An emergency stop button and a rinse tap's pipe need a carrier at the left end of a conveyor, 30 a year, on a 30 mm square slotted leg. From the leg's left face, its slot line and the floor, the 22 mm button faces left from 108 mm out, 144 mm in front of the slot line and 332 mm up, with contacts 30 mm deep behind it; the pipe, 12 mm across, runs front to back 106.5 mm out and 243 mm up, and is to be held along its length. M5 nuts sit in the leg's slot at any height, a hand may strike the button with 150 N, and the place is splashed when bowls and tools are rinsed.

A single sheet with two bends reaches from the leg to the pipe: a flange on the leg, a web running 105 mm outward, and a face 158 mm long toward the front. I cut it by laser from 304, which stands the rinse water and welds to the pipe.

A hand's blow of 150 N on the free edge of the face acts 158 mm from the bend between face and web. That is 23.7 N m on a section 168 mm high and 3 mm thick, or 23,700 / 252 = 94 MPa, well below yield.

The lower edge of the face is at 249 mm, so the pipe lies directly against it and can be welded along it. Two 5.5 mm holes, 108 mm apart in height, fix the flange to the slot and keep the plate from twisting.

The plate doesn't carry the button. At 332 mm it would be 268 mm short of the 600 mm above the floor that ISO 13850 asks at least, and behind the open face its contacts would lie bare to the rinse water, which can corrode or bridge them, so that the button no longer stops the machine. A taller face would only bring it under the belt.

I ask the conveyor's designer for a bracket on the outer face of the rear rail instead, with its middle 45 mm left of the leg. It has to bear the 150 N and hold the button in a closed IP65 case, 65 mm square and 50 mm high, whose foot is 606 mm up. The button then faces up, and is not where the brief has it, so the lead engineer has to agree to the move. Until the bracket and its button are fitted, this end of the conveyor has no emergency stop and the machine must not run.

The model, in CadQuery:

```python
"""Stop plate."""

import cadquery as cq

CLEAR = {3: 3.4, 4: 4.5, 5: 5.5, 6: 6.6, 8: 9.0}
INFEED_LEGS = (-780, -213)
CONVEYOR_Y = -537
RAIL_Y = 105
STAND = 30
STOP_X, STOP_T, STOP_YS, STOP_ZS = -900, 3, (-610, -452), (249, 417)


def stop_plate_screws():
    return [(CONVEYOR_Y + RAIL_Y, z) for z in (STOP_ZS[0] + 40, STOP_ZS[1] - 20)]


def make_stop_plate():
    """Stands off the left rear leg of the infeed conveyor; it carries the rinse tap's pipe. The stop button is to get a case of its own, on the rear rail.
    Drawn in the station's coordinates: the leg's left face is at x = -795, its slot line at y = -432, the floor at z = 0, and the front lies toward -y."""
    leg = INFEED_LEGS[0] - STAND / 2
    front, bend = STOP_YS
    back = CONVEYOR_Y + RAIL_Y + STAND / 2
    mid_z = sum(STOP_ZS) / 2
    near = cq.selectors.NearestToPointSelector

    inside = near((STOP_X, bend, mid_z)) + near((leg - STOP_T, bend + STOP_T, mid_z))
    outside = near((STOP_X - STOP_T, bend + STOP_T, mid_z)) + near((leg, bend, mid_z))

    plate = (
        cq.Workplane("XY", origin=(0, 0, STOP_ZS[0]))
        .polyline([
            (STOP_X, front),
            (STOP_X, bend),
            (leg, bend),
            (leg, back),
            (leg - STOP_T, back),
            (leg - STOP_T, bend + STOP_T),
            (STOP_X - STOP_T, bend + STOP_T),
            (STOP_X - STOP_T, front),
        ])
        .close()
        .extrude(STOP_ZS[1] - STOP_ZS[0])
        .edges(inside)
        .fillet(STOP_T)
        .edges(outside)
        .fillet(2 * STOP_T)
    )
    screws = (
        cq.Workplane("YZ", origin=(leg, 0, 0))
        .pushPoints(stop_plate_screws())
        .circle(CLEAR[5] / 2)
        .extrude(-STOP_T)
    )
    return plate.cut(screws)


result = make_stop_plate()
```
